One spring for two jobs in each breaker pole: it brings the handle back to OFF, and it holds the trip lever against its rest. Two million a year, so I don't want two types.

Both places look alike. The spring sits round a 4.2 mm boss, in an axial room of 3.3 mm. Two pegs, 1.8 mm in diameter, stand at 6 mm radius, 76° apart at rest. One reaches 1.3 mm into the room from one face, and the other at least 1.2 mm from the opposite face, so they can pass each other. The spring must push them apart with at least 1.2 N mm at rest. The handle's peg then moves 78° towards the other, and the torque must stay under 4.5 N mm.

A torsion spring fits, as both jobs turn about a boss. I make it from 0.35 mm spring steel wire, with two straight legs of 6 mm. The program draws it at rest on its pegs: 5.5 turns at 5.2 mm mean diameter, legs parallel. It must be wound with the legs spread 50° apart, which is 5.36 turns at 5.33 mm. Wound as drawn, it would only just touch the pegs and give no torque at rest.

The half turn brings both legs out on the same side, one at each end of the coil and 2.2 mm apart along the axis. Each therefore meets its own peg, and they can cross. Overall it is 2.55 mm long, inside the 3.3 mm room.

The rate is 206,000 × 0.35⁴ / (64 × 5.2 × 5.5) = 1.7 N mm per radian. Fitted with 50° of preload it gives 1.5 N mm at rest, and 3.8 N mm after another 78°. Bending stress is then about 900 MPa, moderate for such thin wire.

Closing the legs winds the coil tighter. Its inside shrinks from 4.85 mm at rest to about 4.65 mm, still free of the boss. It is blackened against rust.

The part in CadQuery (millimetres):

```python
"""Return spring, drawn as fitted at rest; free, its legs stand 50 degrees apart."""

import cadquery as cq

return_r = 2.6
leg_r = 6
d = 0.35
turns, lead = 5.5, 0.4
rise = turns * lead

# Wire that starts along X and bends to the left; coils rise along Z.
helix = cq.Wire.makeHelix(lead, rise, return_r).moved(
    cq.Location(cq.Vector(leg_r, return_r, 0), cq.Vector(0, 0, 1), -90)
)
coil = cq.Workplane("YZ", origin=(leg_r, 0, 0)).circle(d / 2).sweep(helix, isFrenet=True)

first_leg = cq.Workplane("YZ").circle(d / 2).extrude(leg_r)
last_leg = cq.Workplane("YZ", origin=(0, 2 * return_r, rise)).circle(d / 2).extrude(leg_r)

result = first_leg.union(coil).union(last_leg)
```
